Plates dropped into a dispenser's carrier have 0.6 mm of play, and this part must take it up by pressing each plate lightly to the right and to the front, with about 1 N each way. Take the plate's rear left corner as datum, x to the right and y to the rear. The part lies on a shelf level with the plate's underside, on an M3 thread at (-13.6, -22.5) and a 2.5 mm pin at (-9.1, -3.5). It may touch the plate's left side near the corner, and its rear side through a recess that reaches to x = 11.4 and y = 5.7. A frame covers this area 5 mm above the shelf. Plates weigh from 55 g empty to 0.4 kg and come straight down, thousands of times. We build 400 dispensers a year, with one in each.

Two light pushes at right angles call for two springs, and one sintered PA12 piece can hold both without a mould.

- **Base:** a 7 mm wide, 3 mm thick bar joins screw and pin, 19.5 mm apart. The close 3.2 mm screw hole and the pin together place the noses.
- **Arms:** each is 1.6 mm wide and curved to a 16 mm radius. Unbent, each nose stands 0.65 mm inside the plate's edge. With about 15 mm of free lever the force is 3 x 1700 x 1.02 x 0.65 / 15³ = 1 N.
- **Noses:** they are 4.8 mm across and taper from 1.5 mm height to a tip at 4.5 mm, 0.5 mm under the frame. The plate's edge lands on the cone and pushes the nose aside.
- **Roots:** 1 mm radii ease the stress where the arms leave the base.

The light force has limits. An empty plate needs a push over the last two millimetres, and a 0.4 kg plate may not slide, since friction of about 0.3 takes 1.2 N.

The part in build123d (millimetres):

```python
"""Plate finger. Its two thin arms press the plate against the seat's right and front walls with about 1 N each; the plate comes down on the noses' cones.
Drawn in the dispenser's coordinates: the plate's rear left corner, the brief's datum, lies at (291.62, 101.49), and the shelf at z = 48."""

from build123d import *

SEAT_Z = 48
LABWARE = (127.76, 85.48)
LABWARE_AT = (355.5, 58.75)
FINGER_AT, FINGER_PIN, FINGER_T, FINGER_BEND = (278, 79), (282.5, 98), 3, 0.65  # drawn unbent, so far into the plate
FINGER_BASE, FINGER_ARM, FINGER_R, NOSE_R = 7, 1.6, 16, 2.4  # widths of its base and arms, radii of the arms and noses
NOSE_AT = (299, 96)
PIN_D = 2.5
CUT = Mode.SUBTRACT
WAYS = {"+X": (1, 0, 0), "-X": (-1, 0, 0), "+Y": (0, 1, 0), "-Y": (0, -1, 0), "+Z": (0, 0, 1), "-Z": (0, 0, -1)}
HOME = Location()


def seats(way, *points):
    """Places whose z points the given way: out of the work, for a screw."""
    return [Plane(p, x_dir=(0, 1, 0) if way[1] == "X" else (1, 0, 0), z_dir=WAYS[way]).location for p in points]


def rect(u, v, r=0):
    return [(u[0], v[0], r), (u[1], v[0], r), (u[1], v[1], r), (u[0], v[1], r)]


def outline(corners, plane=Plane.XY):
    """A polygon; a third number rounds its corner."""
    area = sum(a[0] * b[1] - b[0] * a[1] for a, b in zip(corners, corners[1:] + corners[:1]))
    corners = corners if area > 0 else corners[::-1]
    with BuildSketch(plane) as sketch:
        Polygon(*[c[:2] for c in corners], align=None)
        for c in corners:
            if c[2:] and c[2]:
                fillet(sketch.vertices().sort_by_distance((c[0], c[1], 0))[0], c[2])
    return sketch.sketch


def turned(profile, places=(HOME,), mode=Mode.ADD):
    """A profile of (radius, z) revolved about each place's z."""
    with BuildPart() as shape:
        revolve(outline(profile, Plane.XZ), Axis.Z)
    add([shape.part.solid().moved(p) for p in places], mode=mode)


def bore(places, d, start, end):
    turned(rect((0, d / 2), (-end, -start)), places, CUT)


out = NOSE_R - FINGER_BEND
left, rear = (LABWARE_AT[0] - LABWARE[0] / 2 - out, NOSE_AT[1]), (NOSE_AT[0], LABWARE_AT[1] + LABWARE[1] / 2 + out)
with BuildPart() as finger:
    with BuildSketch(Plane.XY.offset(SEAT_Z)):
        SlotCenterPoint((Vector(FINGER_AT) + Vector(FINGER_PIN)) / 2, FINGER_PIN, FINGER_BASE)
        for root, nose, radius in ((FINGER_AT, left, -FINGER_R), (FINGER_PIN, rear, FINGER_R)):
            with BuildLine():
                offset(RadiusArc(root, nose, radius), FINGER_ARM / 2)
            make_face()
        offset(amount=1)
        offset(amount=-1)  # round roots
    extrude(amount=FINGER_T)
    turned([(0, 0), (NOSE_R, 0), (NOSE_R, 1.5), (0.7, 4.5), (0, 4.5)], [Pos(*nose, SEAT_Z) for nose in (left, rear)])
    bore(seats("+Z", (*FINGER_AT, SEAT_Z)), 3.2, -FINGER_T, 0)  # ISO 273 fine: with the pin it places the noses
    bore(seats("+Z", (*FINGER_PIN, SEAT_Z)), PIN_D + 0.2, -FINGER_T, 0)

result = finger.part
```
